The hinged lid of a wire feeder is a bent sheet, and this is the wall that closes its front end. With y from the case's middle and z from its underside, the lid's inner faces lie at y = −86.5 and z = 194.5, with the corner between them cut off from (−86.5, 169.3) to (−57.4, 194.5); the lid ends at y = −5.5. It swings up 160° about a hinge line at y = −5, just above the top. A torch socket with an 88 mm round flange stands in the way on the fixed case, centred at y = −25, z = 90. The case's own front wall, solid round the socket, stands 0.5 mm behind this one. Two 2.9 mm tapping screws come down through the lid at x = 11 behind the front, y = −18 and −46. Only hands and spatter load it. One per feeder, 200 a year.

The socket's flange covers z = 46 to 134 and reaches out to y = −69. A full wall would strike it, so the wall has a deep notch open toward the hinge side. It runs from about z = 38 to 138 and back to y = −73, which leaves 4 mm beyond the flange at the side and above.

That leaves a strip only 13.5 mm wide at the outer edge. Alone it would be limp in 1.5 mm sheet, but it is welded along the lid, which holds it straight.

At the top an 18 mm flange turns back under the lid, with two 2.3 mm pilots for the screws. It pulls the wall into place. The low outer corner is left plain. Even 48 vents of 3.5 mm there would pass next to no air, for the case's solid front stands 0.5 mm behind them, and the brief asks for no air through this wall.

DC01 suits the laser, the brake and the weld. The piece is tumbled before welding and powder coated with the lid.

CAD program (build123d, mm):

```python
"""Lid front."""

import math
from functools import cache
from build123d import *

def grid(us, vs):
    return tuple((u, v) for u in us for v in vs)


SHEET = 1.5
SMALL_PILOT = 2.3
FEEDER_L = 256
FEEDER_HALF = 88
FEEDER_H = 196
FEEDER_BEVEL = (30, 26)
FEEDER_SPLIT = -5
LID_SCREWS = grid((11, FEEDER_L - 11), (-18, -46))
CUT = Mode.SUBTRACT


def spot(axis, level, u=0, v=0):
    return Vector({"X": (level, u, v), "Y": (u, level, v), "Z": (u, v, level)}[axis[-1]])


def plane_at(axis, level):
    return {"X": Plane.YZ.offset(level), "Y": Plane.XZ.offset(-level), "Z": Plane.XY.offset(level)}[axis]


def joined(arcs):
    """A sketch bounded by these points and three-point arcs, with straight lines between them."""
    with BuildSketch() as sketch:
        with BuildLine():
            for arc, after in zip(arcs, arcs[1:] + arcs[:1]):
                if len(arc) == 3:
                    ThreePointArc(*arc)
                if (arc[-1] - after[0]).length > 1e-6:
                    Line(arc[-1], after[0])
        make_face()
    return sketch.sketch


def outline(*corners):
    """A polygon of corners (u, v) or (u, v, radius)."""
    points, arcs = [Vector(*c[:2]) for c in corners], []
    for k, (corner, p) in enumerate(zip(corners, points)):
        radius = corner[2] if len(corner) > 2 else 0
        a, b = (points[k - 1] - p).normalized(), (points[(k + 1) % len(points)] - p).normalized()
        half = math.radians(a.get_angle(b)) / 2
        arcs.append([p + a * radius / math.tan(half), p + (a + b).normalized() * (radius / math.sin(half) - radius), p + b * radius / math.tan(half)] if radius else [p])
    return joined(arcs)


def discs(d, *spots):
    with BuildSketch() as sketch:
        with Locations(*(spots or [(0, 0)])):
            Circle(d / 2)
    return sketch.sketch


def pads(w, h, *spots, radius=0):
    with BuildSketch() as sketch:
        with Locations(*(spots or [(0, 0)])):
            RectangleRounded(w, h, radius) if radius else Rectangle(w, h)
    return sketch.sketch


def prism(axis, start, end, sketch, mode=Mode.ADD, taper=0):
    """Extrudes a sketch along an axis from one level to another."""
    along = spot(axis, end - start).normalized()
    faces = [plane_at(axis, start) * face for face in sketch.faces()]
    extrude([face if face.normal_at().dot(along) > 0 else -face for face in faces], abs(end - start), dir=along, taper=taper, mode=mode)


def folded(axis, start, end, path, t=SHEET):
    """Bent sheet: path is one face, the metal lies to its left, and the inner radius is the thickness."""
    points = [Vector(*p) for p in path]
    lefts = [Vector(a.Y - b.Y, b.X - a.X).normalized() for a, b in zip(points, points[1:])]
    near, far = [], []
    for p, a, b in zip(points, lefts[:1] + lefts, lefts + lefts[-1:]):
        turn, q = a.cross(b).Z, p + (a + b) * (t / (1 + a.dot(b)))
        radii = (0, 0) if abs(turn) < 1e-6 else (2 * t, t) if turn > 0 else (t, 2 * t)
        near.append((p.X, p.Y, radii[0]))
        far.append((q.X, q.Y, radii[1]))
    prism(axis, start, end, outline(*near, *far[::-1]))


def flange(axis, start, end, path, t=SHEET):
    """A tab bent from an edge, with a relief at each end."""
    prism(axis, start - 2, end + 2, pads(4 * t + 2, 4 * t + 2, path[1]), CUT)
    folded(axis, start, end, path, t)


def feeder_shoulder(inset):
    """The two corners of the case's bevel on the +y side."""
    return (FEEDER_HALF - inset, FEEDER_H - FEEDER_BEVEL[1] - inset), (FEEDER_HALF - FEEDER_BEVEL[0] - inset, FEEDER_H - inset)


def lid_end(notch):
    """An end wall of the lid, notched to swing clear of what stands on the wire's line."""
    (low, top), high, edge = feeder_shoulder(2), FEEDER_H - SHEET, FEEDER_SPLIT - 0.5
    with BuildPart() as piece:
        prism("X", 0, SHEET, outline((SHEET - FEEDER_HALF, 0), (edge, 0), *notch, (edge, top[1]), (-top[0], top[1]), (SHEET - FEEDER_HALF, low[1])))
        flange("Y", -53, -11, [(18, high), (0, high), (0, high - 10)])
        prism("Z", high - SHEET, high, discs(SMALL_PILOT, *LID_SCREWS[:2]), CUT)
    return piece.part


@cache
def make_lid_front():
    with BuildPart() as piece:
        add(lid_end(((FEEDER_SPLIT - 0.5, 38), (-73, 44, 36), (-73, 138, 44), (FEEDER_SPLIT - 0.5, 138))))
    return piece.part


result = make_lid_front()
```
